Design the pin that joins a spring balancer's rod to a robot's arm. Depths are counted from the outer face of the outer ear, inward.

1. Outer ear: 0 to 20, bore Ø32. Four M5 threads, 12 deep, on Ø44 round the bore. The ear lies at the floor of a recess Ø58 and 30 deep.
2. Rod end: a ball with a Ø20 bore, 33 wide, from 21.5 to 54.5.
3. Inner ear: a flat boss at 54.5 with a Ø20 reamed bore, 23 deep and closed at the end.
4. The rod pulls across the pin with up to 8.7 kN, and rocks at every lift. The ball must not creep round on the pin.
5. Fitters reach it from the outside only, and must be able to draw it out after years. The springs pull at all times, with 3.5 kN at the least, where the rod is furthest in. In that pose a jack screw in the balancer's lid takes their pull off the pin.
6. 150 a year.

The pin can only enter from one side, so it steps down inward: a Ø56 head, a Ø32 body for the outer ear and a Ø20 shank through the ball into the inner ear. It is turned from C45, with the shank induction hardened and ground.

Taking the shank as a beam over the 33 mm between shoulder and boss, the stress is 8,700 × 33 / 4 / 785 = 91 MPa, far below the steel's yield.

The body is 22 long under the head, and the ball starts at 21.5. The head therefore stands 0.5 off the ear, and its four M5 screws press the shoulder on the ball and the ball on the boss. Clamped like that, the ball cannot creep.

The shank reaches 21 mm into the inner ear, and its nose tapers by 1 mm a side over the last 4 to find the bore. An M8 thread in the head takes a puller. The jack screw must hold the springs before the M5 screws come out: a pin drawn under load lets the rod snap back into the balancer.

The model, in CadQuery:

```python
"""Rod pin. z = 0 is the underside of its head, 0.5 outside the outer ear's face, and z points outward: a depth of 21.5 from the ear is z = -22."""

import math
import cadquery as cq

SLIP = 0.04
PIN_D = 20
PIN_BODY = 32
PIN_HEAD = 56
PIN_HEAD_T = 8
PIN_GAP = 0.5
EAR_GAP = 36
EAR_T = 20
ROD_END_W = 33

PIN_SHANK, PIN_NOSE = PIN_D - 0.01, 4
PIN_SHOULDER, PIN_LENGTH = PIN_GAP + EAR_T + (EAR_GAP - ROD_END_W) / 2, EAR_GAP + 2 * EAR_T
CHAMFER = 1

# M5 clearance holes for the pin screws
SCREW_CIRCLE, SCREW_CLEARANCE = 44, 5.5

# M8 tapped hole for the puller
PULLER_D, PULLER_PITCH, PULLER_DRILL, PULLER_DEPTH = 8, 1.25, 6.8, 12
PULLER_DRILL_DEPTH = PULLER_DEPTH + 3 * PULLER_PITCH
PULLER_TIP = PULLER_DRILL / 2 / math.tan(math.radians(59))

body_r = (PIN_BODY - SLIP) / 2

# Profiles are (radius, height)
PIN_PROFILE = [
    (0, -PIN_LENGTH),
    (PIN_SHANK / 2 - 1, -PIN_LENGTH),
    (PIN_SHANK / 2, PIN_NOSE - PIN_LENGTH),
    (PIN_SHANK / 2, -PIN_SHOULDER),
    (body_r - CHAMFER, -PIN_SHOULDER),
    (body_r, CHAMFER - PIN_SHOULDER),
    (body_r, 0),
    (PIN_HEAD / 2, 0),
    (PIN_HEAD / 2, PIN_HEAD_T - CHAMFER),
    (PIN_HEAD / 2 - CHAMFER, PIN_HEAD_T),
    (0, PIN_HEAD_T),
]
PULLER_PROFILE = [
    (0, 0),
    (PULLER_D / 2, 0),
    (PULLER_D / 2, -PULLER_DEPTH),
    (PULLER_DRILL / 2, -PULLER_DEPTH),
    (PULLER_DRILL / 2, -PULLER_DRILL_DEPTH),
    (0, -PULLER_DRILL_DEPTH - PULLER_TIP),
]

puller_hole = (
    cq.Workplane("XZ", origin=(0, 0, PIN_HEAD_T))
    .polyline(PULLER_PROFILE)
    .close()
    .revolve(360, (0, 0), (0, 1))
)

result = (
    cq.Workplane("XZ")
    .polyline(PIN_PROFILE)
    .close()
    .revolve(360, (0, 0), (0, 1))
    .faces(">Z")
    .workplane(origin=(0, 0, PIN_HEAD_T))
    .polarArray(SCREW_CIRCLE / 2, 45, 360, 4)
    .hole(SCREW_CLEARANCE)
    .cut(puller_hole)
)
```
